- Front body of a tracked robot: holds the track and flipper drives, the axle and the bearings of the arm's linkage. One each, 60 a year.
- Datum: floor under the drive axle, mid-width; x right, y forward, z up (mm).
- Flat side plates close it at x = ±160.
- Axle at y 0, z 177: two needle bearings, 45 outside, from x = ±58 to ±78.
- Gearmotors with 100 mm bodies seat on x = ±78: tracks at (y -107, z 162), flippers at (77, 155), right side only, 1,300 Nm.
- Linkage axis at (25, 302): 125 mm flanges seat on x = ±120, with 88 mm spigots. The right one takes 3,000 Nm. A 136 mm barrel turns between them.
- Battery contacts at the rear, y -262.5: x ±25, z 200, and x 45, z 170.
- A 150 x 60 circuit board goes in from above.
- Water and sand stay out.

Seven seats must stay true to one another round a closed room. A weldment would warp there, and 60 a year don't pay for a die, so I sand-cast it in A356 and machine the seats.

The room is open at both sides, so a single core forms it, held at both ends. The mould parts at z 157 and the outer walls lean 1.5 degrees from there. Floor and top are 6 mm.

Two bulkheads, 10 mm thick at the seats, carry the gearmotors. Four 8 mm dowels on a 58 mm radius take the flipper drive's 1,300 Nm: 5.6 kN each, 70 MPa on 8 x 10 mm.

Cheeks rise at both sides to the linkage, leaving the barrel its gap. Their inner faces lean 1.1 degrees, so the pads thin upward from 12 mm at the lowest fasteners to 10 mm at the top screw. On the right, thirteen M8 screws at 52 mm radius hold 13 x 25 kN x 0.15 x 0.052 = 2,535 Nm by friction, and three dowels the rest of the 3,000. The screws have only 10 mm of thread in the cast pads, so that preload is to be tested.

Screw bosses are only 13 mm across, so that they freeze with the wall. A raised hatch rim on top lets the board in.

The part in build123d (millimetres):

```python
"""Chassis nose."""

import math
from build123d import *

PITCH = {3: 0.5, 4: 0.7, 5: 0.8, 6: 1, 8: 1.25, 10: 1.5, 12: 1.75}
DRAFT = 1.5
SLOPE = math.tan(math.radians(DRAFT))
STOCK = 3  # left on castings where they are machined
TIGHT = -0.02
DRIVE_R = 177
AXLE = (0, DRIVE_R)
NEEDLE_X = 58


def polar(r, angle, centre=(0, 0)):
    return centre[0] + r * math.cos(math.radians(angle)), centre[1] + r * math.sin(math.radians(angle))


def circle_of(pcd, count, start=0, centre=(0, 0)):
    return [polar(pcd / 2, start + 360 * k / count, centre) for k in range(count)]


def grid(xs, ys):
    return [(x, y) for x in xs for y in ys]


def both(points):
    """A half outline and its mirror image across the first axis."""
    return [*points, *((p[0], -p[1], *p[2:]) for p in reversed(points))]


CENTRE = [(0, 0)]
INNER_X = 160
NOSE_REAR, NOSE_FRONT, NOSE_FLOOR, NOSE_TOP, NOSE_PARTING, NOSE_WALL = -262, 145, 84, 230, 157, 6
CHEEK_X, TRUNNION_X, BULKHEAD_X, MODULE_D, MODULE_FLANGE, MODULE_PCD = 106, 120, 78, 100, 104, 116
SWING = (25, 302)
TRACK_MODULE = 3
PINION_TEETH = 18
GEAR_TEETH = 54
TRACK_BEARING = 188
FLIP_MODULE = 4
FLIP_TEETH = 20
FLIP_BEARING = -16
TRACK_MOTOR = polar(TRACK_MODULE * (PINION_TEETH + GEAR_TEETH) / 2, TRACK_BEARING, AXLE)
FLIP_MOTOR = polar(FLIP_MODULE * FLIP_TEETH, FLIP_BEARING, AXLE)
NOSE_SCREWS = [(-251, 97), (-251, 218), (-107, 93), (77, 93), (134, 218), (-185, 220), (-82, 294)]
SCREW_BOSS_D, DOWEL_BOSS_D = 13, 17
TRUNNION_SCREWS = {side: [polar(52, a) for a in range(-30, 211, step)] for side, step in ((1, 20), (-1, 60))}
NOSE_DOWELS, ANCHOR_DOWELS = [(-210, 93), (110, 260)], [polar(52, a) for a in (230, 270, 310)]
MODULE_DOWELS = both([polar(MODULE_PCD / 2, a) for a in (65, 115)])
HATCH, HATCH_Z = (-95, 95, -240, -165), 240
HATCH_SCREWS = grid((-101, 0, 101), (-246, -159))
HUB_HOLES = grid((-70, 0, 70), (-25, 25))
POLES = grid((-25, 25), (200,))
PILOT_CONTACT = (45, 170)
CONTACT_PAD = (-45, 65, 150, 220)
NOSE_PAD_Y = -262.5
CUT, KEEP = Mode.SUBTRACT, Mode.INTERSECT
SIDE, FRONT = Plane.YZ, Plane.XZ  # SIDE: (y, z), along +x; FRONT: (x, z), along -y


def discs(points, d):
    with BuildSketch(mode=Mode.PRIVATE) as sketch:
        with Locations(*points):
            Circle(d / 2)
    return sketch.sketch


def outline(points, r=0):
    """A polygon with corners of radius r; a third number gives a corner its own radius."""
    area = sum(a[0] * b[1] - a[1] * b[0] for a, b in zip(points, [*points[1:], points[0]]))
    with BuildSketch(mode=Mode.PRIVATE) as sketch:
        Polygon(*[p[:2] for p in points][::1 if area > 0 else -1], align=None)
        for x, y, *own in points:
            if radius := own[0] if own else r:
                fillet(sketch.vertices().sort_by_distance((x, y, 0))[0], radius)
    return sketch.sketch


def rect(x0, x1, y0, y1, r=0):
    return outline([(x0, y0), (x1, y0), (x1, y1), (x0, y1)], r)


def belt(circles):
    """What a taut band encloses round circles (x, y, r), listed anticlockwise."""
    pairs = list(zip(circles, [*circles[1:], circles[0]]))
    normals = [math.degrees(math.atan2(b[1] - a[1], b[0] - a[0]) - math.acos((a[2] - b[2]) / math.dist(a[:2], b[:2]))) for a, b in pairs]
    with BuildSketch(mode=Mode.PRIVATE) as sketch:
        with BuildLine():
            for (a, b), start, end in zip(pairs, normals, [*normals[1:], normals[0]]):
                Line(polar(a[2], start, a), polar(b[2], start, b))
                ThreePointArc(*(polar(b[2], start + (end - start) % 360 * k / 2, b) for k in range(3)))
        make_face()
    return sketch.sketch


def slot(a, b, width):
    return belt([(*a, width / 2), (*b, width / 2)])


def repeated(shape, places):
    with BuildSketch(mode=Mode.PRIVATE) as sketch:
        with Locations(*places):
            add(shape)
    return sketch.sketch


def prism(sketch, z0, z1, mode=Mode.ADD, plane=Plane.XY, taper=0):
    faces = [face if face.normal_at().dot(plane.z_dir) * (z1 - z0) > 0 else -face for face in (plane.offset(z0) * sketch).faces()]
    extrude(faces, amount=abs(z1 - z0), taper=taper, mode=mode)


def turned(profile, mode=Mode.ADD, plane=Plane.XY, at=CENTRE):
    """Revolves corners (diameter, z) about the plane's normal; a third number chamfers that corner."""
    corners, points = [Vector(p[0] / 2, p[1]) for p in profile], []
    for k, (corner, p) in enumerate(zip(corners, profile)):
        points += [corner + (corners[j % len(corners)] - corner).normalized() * p[2] for j in (k - 1, k + 1)] if len(p) > 2 else [corner]
    solid = revolve(Plane.XZ * outline([(p.X, p.Y) for p in points]), Axis.Z, mode=Mode.PRIVATE)
    add([plane.location * Pos(*point) * solid for point in at], mode=mode)


def holes(points, d, z0, z1, plane=Plane.XY):
    prism(discs(points, d), z0, z1, CUT, plane)


def tapped(points, m, mouth, depth, plane=Plane.XY):
    """Blind threads, drilled three pitches deeper than they are tapped."""
    end, core = mouth + depth + math.copysign(3 * PITCH[m], depth), round(m - PITCH[m] + 0.01, 1)
    turned([(0, mouth), (m, mouth), (m, mouth + depth), (core, mouth + depth), (core, end), (0, end + math.copysign(0.3 * core, depth))], CUT, plane, points)


def dowel_holes(points, d, mouth, depth, plane=Plane.XY):
    """Blind reamed holes, with the drill's point."""
    turned([(0, mouth), (d, mouth), (d, mouth + depth), (0, mouth + depth + math.copysign(0.3 * d, depth))], CUT, plane, points)


def cheek(wall):
    return belt([(-150, 192, 40 - wall), (108, 200, 35 - wall), (*SWING, 74 - wall)])


def nose_outside():
    """With a seat for the core beyond each end."""
    lean, end = (NOSE_TOP - NOSE_PARTING) * SLOPE, INNER_X + STOCK + 25
    with BuildPart() as part:
        for side in (-1, 1):
            prism(cheek(0), side * CHEEK_X, side * (end + 8), plane=SIDE)
        prism(outline([(-CHEEK_X, 150), (CHEEK_X, 150), (CHEEK_X + 4.5, 380), (-CHEEK_X - 4.5, 380)]), -300, 300, CUT, FRONT)
        prism(outline([(NOSE_REAR + lean, NOSE_FLOOR), (NOSE_FRONT - lean, NOSE_FLOOR, 18), (NOSE_FRONT, NOSE_PARTING, 0), (NOSE_FRONT - lean, NOSE_TOP), (NOSE_REAR + lean, NOSE_TOP, 6),
                       (NOSE_REAR, NOSE_PARTING, 0)], 12), -end - 8, end + 8, plane=SIDE)
        prism(rect(HATCH[0] - 13, HATCH[1] + 13, HATCH[2] - 13, HATCH[3] + 13, 8), NOSE_TOP, HATCH_Z + STOCK, taper=DRAFT)
        for z in CONTACT_PAD[2:]:
            prism(rect(CONTACT_PAD[0] - 2, CONTACT_PAD[1] + 2, NOSE_PAD_Y - STOCK, NOSE_REAR + 6), NOSE_PARTING, z, taper=DRAFT)
        prism(outline([(-end - 1, 70), (end + 1, 70), (end + 3, NOSE_PARTING), (end - 1, 385), (1 - end, 385), (-end - 3, NOSE_PARTING)]), -300, 300, KEEP, FRONT)
    return part.part


def nose_room():
    """The cavities for motors, gears and the power board"""
    with BuildPart() as part:
        prism(rect(NOSE_REAR + 8, NOSE_FRONT - 8, NOSE_FLOOR + NOSE_WALL, NOSE_TOP - NOSE_WALL, 12), -INNER_X - 10, INNER_X + 10, plane=SIDE)
        prism(rect(*HATCH, 12), NOSE_TOP - 10, HATCH_Z + STOCK)
        for side in (-1, 1):
            prism(cheek(NOSE_WALL), side * (CHEEK_X + 10), side * (INNER_X + 10), plane=SIDE)
            prism(discs([SWING], 140), side * CHEEK_X, side * (TRUNNION_X + STOCK), CUT, SIDE)
            bulkhead = rect(-164, NOSE_FRONT, NOSE_FLOOR, NOSE_TOP) - discs([TRACK_MOTOR, FLIP_MOTOR], MODULE_D - 2 * STOCK) - discs([AXLE], 39)
            prism(bulkhead, side * (BULKHEAD_X - 10), side * (BULKHEAD_X + STOCK), CUT, SIDE)
            prism(discs([AXLE], 58) - discs([AXLE], 39), side * (NEEDLE_X - 3), side * BULKHEAD_X, CUT, SIDE)
            prism(discs(NOSE_SCREWS, SCREW_BOSS_D) + discs(NOSE_DOWELS, DOWEL_BOSS_D), side * (INNER_X - 24), side * (INNER_X + 10), CUT, SIDE)
    return part.part


flange = MODULE_FLANGE / 2 + 1
with BuildPart() as part:
    add(nose_outside())
    add(nose_room(), mode=CUT)
    prism(rect(-INNER_X, INNER_X, -300, 300), 0, 400, KEEP)
    prism(rect(HATCH[0] - 15, HATCH[1] + 15, HATCH[2] - 25, HATCH[3] + 25, 10), HATCH_Z, HATCH_Z + 30, CUT)
    prism(rect(-INNER_X, INNER_X, NOSE_PAD_Y - 2 * STOCK, NOSE_PAD_Y), NOSE_FLOOR, NOSE_TOP, CUT)
    for side in (-1, 1):
        for motor in (TRACK_MOTOR, FLIP_MOTOR):
            holes([motor], MODULE_D + 0.1, side * (BULKHEAD_X - 11), side * (BULKHEAD_X + 4), SIDE)
            if side > 0 or motor == TRACK_MOTOR:
                prism(Pos(*motor) * rect(-flange, flange, -flange, flange, 10), side * BULKHEAD_X, side * (BULKHEAD_X + 4), CUT, SIDE)
                holes(circle_of(MODULE_PCD, 4, 45, motor), 8, side * (BULKHEAD_X - 11), side * BULKHEAD_X, SIDE)
        holes([AXLE], 54, side * BULKHEAD_X, side * (BULKHEAD_X + 4), SIDE)
        holes([AXLE], 44.98, side * NEEDLE_X, side * BULKHEAD_X, SIDE)
        dowel_holes(NOSE_DOWELS, 8 + TIGHT, side * INNER_X, -side * 12, SIDE)
        holes([SWING], 127, side * TRUNNION_X, side * (TRUNNION_X + 4), SIDE)
        holes([SWING], 88, side * CHEEK_X, side * TRUNNION_X, SIDE)
        holes([(SWING[0] + y, SWING[1] + z) for y, z in TRUNNION_SCREWS[side]], 8, side * CHEEK_X, side * TRUNNION_X, SIDE)
        tapped(NOSE_SCREWS, 6, side * INNER_X, -side * 15, SIDE)
    prism(Pos(*FLIP_MOTOR) * repeated(slot((0, -6), (0, 6), 20), [(y, z - math.copysign(6, z)) for y, z in MODULE_DOWELS]), BULKHEAD_X, BULKHEAD_X + 4, CUT, SIDE)
    prism(Pos(*FLIP_MOTOR) * discs(MODULE_DOWELS, 8 + TIGHT), BULKHEAD_X - 11, BULKHEAD_X, CUT, SIDE)
    prism(Pos(*SWING) * discs(ANCHOR_DOWELS, 8 + TIGHT), CHEEK_X, TRUNNION_X, CUT, SIDE)
    holes([PILOT_CONTACT], 12, -NOSE_REAR - 9, -NOSE_REAR + 1, FRONT)
    tapped(HATCH_SCREWS, 4, HATCH_Z, -9)
    holes([(x, y + (HATCH[2] + HATCH[3]) / 2) for x, y in HUB_HOLES], 3, NOSE_FLOOR, NOSE_FLOOR + NOSE_WALL)
    holes(POLES, 20, -NOSE_REAR - 9, -NOSE_REAR + 1, FRONT)

result = part.part
```
